Top, front and rear of the housing round a servo hoist. Separate covers close the sides, a pan the bottom. Datum: housing centre; x forward, y left, z up.

- Frame: top edge at z 156, M5 threads at x 49, y −25 and −103. Its mount, 118 × 60, rises through the top at x 149.
- A boom, 76 wide, starts at x 238; above z 160 its tail runs back over the top to x 86.
- Front: chain, 36 wide, enters at z 96; cable grommet for a 46 × 18 slot at z −19; M16 socket at y 110, z −98.
- Rear: 120 mm fan at y −45, z −20, blowing in; motor, 130 square, drawn out at y 100, z −47, with plugs up to 90 above its axis; braking resistor outside, screws 244 apart at z 101, its leads through a 12 mm grommet at y −152, z 101, its earth wire through another at y −95, z 67; M4 earth stud, pointing inward, at y −55, z 127.
- Pan: M5 screws through the rear wall at y ±100, z −142.
- Side covers: M6 screws at y ±150, z ±136, front and rear.
- Put on from above, on the bench. Dusty workshop; 40 a year.

One sheet with two bends covers three sides, so it goes on in one piece and has no seam along the front and rear top edges. I use 2 mm DC01: top 462 × 312, both walls bent down to a height of 316. The front wall stays 7 mm clear of the boom, and the top 2 mm clear of its tail.

All openings are laser-cut in the flat:

- top: 126 × 62 for the mount, and a 320 × 48 access hole under a hatch;
- front: a 44 × 44 mouth for the chain, the cable slot, the socket's hole, and two fields of 6 mm vents where the fan's air leaves;
- rear: a grille of 8 mm holes for the fan, and a 136 × 168 opening for the motor.

The walls are 362 wide, 50 more than the top, so the side covers' screws at y ±150 have enough metal round them. Clinch nuts hold hatch, door and resistor, because 2 mm is too thin to tap. The finish is powder coat, but the earth stud and the sheet round it are masked and stay bare, or the hood would not be earthed.

A 120 mm filter guard covers the grille, outside, on the fan's four screws 105 apart. Without it, the fan would blow the workshop's dust through the open 8 mm holes onto live electrics. The guard's frame lies under the screws' heads and may be up to 4 mm thick there: of the M4 × 35 screws, 2 mm of sheet, 25 of fan and 3.2 of nut leave 4.8. The filter mat slows the air, and more so as it clogs, so I choose a guard with a snap-on cover: the mat comes out for cleaning from outside, with the hood in place.

The model, in FreeCAD:

```python
"""Hood."""

import math
import FreeCAD as App
import Part
from FreeCAD import Vector

TAIL_BOLTS = [-223 + k * 39 for k in (-1, 0, 1)]
GROMMET_HOLE = 12
HOIST_X = -372
HOIST_L = 462
HOIST_H = 316
SHEET, BEND_R = 2, 2
TOP_W, WALL_W = 312, 362
COVER_SCREW_Y, COVER_SCREW_Z = 150, 136
VENT_D, VENT_PITCH, VENT_Y, VENT_Z, VENT_GRID = 6, 20, 80, -19, (5, 10)
SERVICE_AT, SERVICE_D = (110, -98), 16
MOUTH, MOUTH_Z = (44, 44), 90  # the chain enters here
ENTRY = (46, 18)
ENTRY_Z = -19
STUD_D = 4
HOOD_STUD = (-55, 127)
HATCH_X = -24
HATCH_SCREW_Y = 85
HATCH_PITCH = 169
HATCH_HOLE, HATCH_HOLE_Y = (320, 48), 120
TOP_SCREW_X, TOP_TAB_Y = -323, -103
PAN_SCREW_Z = 16
PAN_SCREW_YS = (-100, 100)
FAN_PITCH = 105  # the filter guard sits outside, on the same four screws
FAN_AT = (-45, -20)
GRILLE_D = 8
DOOR = (136, 168)
DOOR_AT = (100, -31)
DOOR_SCREWS = [(45, 61), (155, 61), (100, -123)]
RESISTOR = (215, 60, 30)
RESISTOR_Z = 101
RESISTOR_PITCH = 244
RESISTOR_WAY_Y = -152
RESISTOR_STUD_Y = -95
CLINCH = {5: (6.4, 8.7, 2), 6: (8.7, 11, 4)}  # shank, body, height
PLATE, FRAME_GAP = 10, 40
FRAME_HALF = FRAME_GAP / 2 + PLATE
MOUNT_L = 118
CLEAR = {3: 3.4, 4: 4.5, 5: 5.5, 6: 6.6, 8: 9, 10: 11, 12: 13.5, 16: 18}
CUT_DEPTH = 2 * SHEET


def polar(r, degrees):
    return r * math.cos(math.radians(degrees)), r * math.sin(math.radians(degrees))


def circle_of(pcd, count, first=0.0):
    return [polar(pcd / 2, first + k * 360 / count) for k in range(count)]


def square_of(x, y):
    return [(-x, -y), (x, -y), (x, y), (-x, y)]


def shifted(points, by):
    return [(x + by[0], y + by[1]) for x, y in points]


def line(a, b):
    return Part.LineSegment(Vector(*a), Vector(*b)).toShape()


def arc(a, b, c):
    return Part.Arc(Vector(*a), Vector(*b), Vector(*c)).toShape()


def channel(width, leg, t, r):
    """Section of bent sheet: its outside lies on y = 0, its legs rise to left and right."""
    w, R = width / 2, r + t
    c = w - R
    d = math.sqrt(0.5)
    return Part.Face(Part.Wire([
        line((-w, leg), (-w, R)),
        arc((-w, R), (-c - R * d, R - R * d), (-c, 0)),
        line((-c, 0), (c, 0)),
        arc((c, 0), (c + R * d, R - R * d), (w, R)),
        line((w, R), (w, leg)),
        line((w, leg), (w - t, leg)),
        line((w - t, leg), (w - t, R)),
        arc((w - t, R), (c + r * d, R - r * d), (c, t)),
        line((c, t), (-c, t)),
        arc((-c, t), (-c - r * d, R - r * d), (-w + t, R)),
        line((-w + t, R), (-w + t, leg)),
        line((-w + t, leg), (-w, leg)),
    ]))


def holes(points, d):
    return [Part.makeCylinder(d / 2, CUT_DEPTH, Vector(x, y, 0)) for x, y in points]


def window(at, size, r):
    """Rectangular opening with rounded corners, centred on a point."""
    block = Part.makeBox(size[0], size[1], CUT_DEPTH, Vector(at[0] - size[0] / 2, at[1] - size[1] / 2, 0))
    return block.makeFillet(r, [e for e in block.Edges if e.BoundBox.ZLength > CUT_DEPTH / 2])


def slot(at, size):
    """Slot along x with round ends, centred on a point."""
    r = size[1] / 2
    a = size[0] / 2 - r
    face = Part.Face(Part.Wire([
        line((-a, -r), (a, -r)),
        arc((a, -r), (a + r, 0), (a, r)),
        line((a, r), (-a, r)),
        arc((-a, r), (-a - r, 0), (-a, -r)),
    ]))
    return face.extrude(Vector(0, 0, CUT_DEPTH)).translated(Vector(at[0], at[1], 0))


ROUND = SHEET + BEND_R
HATCH_SCREWS = [(HATCH_X + k * HATCH_PITCH, HATCH_SCREW_Y) for k in (-1, 0, 1)]
TOP_SCREWS = [(TOP_SCREW_X - HOIST_X, y) for y in (PLATE / 2 - FRAME_HALF, TOP_TAB_Y)]
FAN_SCREWS = shifted(square_of(FAN_PITCH / 2, FAN_PITCH / 2), FAN_AT)
COVER_SCREWS = square_of(COVER_SCREW_Y, COVER_SCREW_Z)
RESISTOR_SCREWS = [(s * RESISTOR_PITCH / 2, RESISTOR_Z) for s in (-1, 1)]
RESISTOR_WAYS = [(RESISTOR_WAY_Y, RESISTOR_Z), (RESISTOR_STUD_Y, RESISTOR_Z - RESISTOR[1] / 2 - 4)]  # its leads, and its earth wire
PAN_SCREWS = [(y, PAN_SCREW_Z - HOIST_H / 2) for y in PAN_SCREW_YS]


def hood_top_cuts():
    cuts = [
        window((TAIL_BOLTS[1] - HOIST_X, 0), (MOUNT_L + 8, 2 * FRAME_HALF + 2), 1),
        window((HATCH_X, HATCH_HOLE_Y), HATCH_HOLE, 8),
    ]
    cuts += holes(HATCH_SCREWS, CLINCH[5][0])
    cuts += holes(TOP_SCREWS, CLEAR[5])
    return Part.makeCompound(cuts)


def hood_wall_cuts(wall):
    """Openings of the front (1) or rear (-1) wall, as y and z from the middle of the housing."""
    columns, rows = VENT_GRID
    vents = [(s * VENT_Y + (i - (columns - 1) / 2) * VENT_PITCH, VENT_Z + (k - (rows - 1) / 2) * VENT_PITCH) for s in (-1, 1) for i in range(columns) for k in range(rows)]
    cuts = holes(COVER_SCREWS, CLEAR[6])
    if wall > 0:
        cuts += holes([p for p in vents if math.dist(p, SERVICE_AT) > SERVICE_D + 2], VENT_D)
        cuts.append(window((0, MOUTH_Z), MOUTH, 3))
        cuts.append(slot((0, ENTRY_Z), ENTRY))
        cuts += holes([SERVICE_AT], SERVICE_D + 0.2)
    else:
        cuts += holes(PAN_SCREWS, CLEAR[5])
        cuts += holes(FAN_SCREWS, CLEAR[4])
        cuts += holes(shifted([p for k in range(1, 6) for p in circle_of(2 * k * (GRILLE_D + SHEET), 6 * k)], FAN_AT), GRILLE_D)
        cuts.append(window(DOOR_AT, DOOR, 3))
        cuts += holes(DOOR_SCREWS + RESISTOR_SCREWS, CLINCH[5][0])
        cuts += holes(RESISTOR_WAYS, GROMMET_HOLE)
        cuts += holes([HOOD_STUD], STUD_D)
    return Part.makeCompound(cuts)


section = channel(HOIST_L, HOIST_H, SHEET, BEND_R)
section.Placement = App.Placement(Vector(0, -TOP_W / 2, HOIST_H / 2), App.Rotation(Vector(1, 0, 0), -90))
hood = section.extrude(Vector(0, TOP_W, 0))

walls = [
    Part.makeBox(SHEET, WALL_W, HOIST_H - ROUND - SHEET, Vector(s * (HOIST_L - SHEET) / 2 - SHEET / 2, -WALL_W / 2, -HOIST_H / 2))
    for s in (-1, 1)
]
hood = hood.multiFuse(walls).removeSplitter()

# the cuts start half a sheet below the top and end half a sheet above it
top_cuts = hood_top_cuts()
top_cuts.Placement = App.Placement(Vector(0, 0, HOIST_H / 2 - 1.5 * SHEET), App.Rotation())
hood = hood.cut(top_cuts)

for s in (-1, 1):
    wall_cuts = hood_wall_cuts(s)
    # x and y of the openings become y and z
    wall_cuts.Placement = App.Placement(Vector(s * (HOIST_L - SHEET) / 2 - SHEET, 0, 0), App.Rotation(Vector(1, 1, 1), 120))
    hood = hood.cut(wall_cuts)

result = hood
Part.show(result)
```
